- One lies on each side of a steel brake wheel on a motor shaft, so that the wheel can slip under a blow.
- It must turn with the shaft: its other side touches a spring or a circlip, and nothing may slide there.
- Shaft Ø38 with two opposite keyways, 4 wide and 1.5 deep.
- Wheel: ground faces from Ø38 to Ø48, squeezed by 900 N.
- The two washers together slip at 7.5 N m.
- A Ø6 stop pin comes in radially as far as radius 25.5, and is thicker than the wheel.
- A magnetic encoder ring sits about 3 mm away; wear dust must not disturb it.
- Thickness: 2 mm at most.
- 300 a year.

Wear dust beside a magnetic encoder rules out steel and iron-based linings. Hard-rolled phosphor bronze is not magnetic and runs well on ground steel.

The washer is 1.5 mm thick, Ø48 outside and Ø38.2 inside. Staying at radius 24 keeps it 1.5 mm clear of the pin's tip. The 900 N spread over 664 mm², a pressure of 1.4 MPa.

Two tabs, 3.8 mm wide, reach into the keyways with 0.1 mm of play on each side. Each washer passes on half the slip torque, 3.75 N m, so a tab pushes with about 102 N. On its 1.3 x 1.5 mm flank that is about 52 MPa, which hard strip bears.

The outline is flat, so it is laser-cut from strip and tumbled to take the burr off the friction faces.

The model, in CadQuery:

```python
"""Large friction washer."""

import cadquery as cq

shaft_end_r = 19
star_r = 30
star_notch, washer_t, keyway = 6, 1.5, (4, 1.5)  # brake wheel and its friction washers
WASHER_PLAY = 0.1

width, depth = keyway
key_y = shaft_end_r - depth + WASHER_PLAY + (depth + 1) / 2

keys = (
    cq.Workplane("XY")
    .pushPoints([(0, key_y), (0, -key_y)])
    .rect(width - 2 * WASHER_PLAY, depth + 1)
    .extrude(washer_t)
)
washer = (
    cq.Workplane("XY")
    .circle(star_r - star_notch)
    .circle(shaft_end_r + WASHER_PLAY)
    .extrude(washer_t)
    .union(keys)
)

result = washer
```
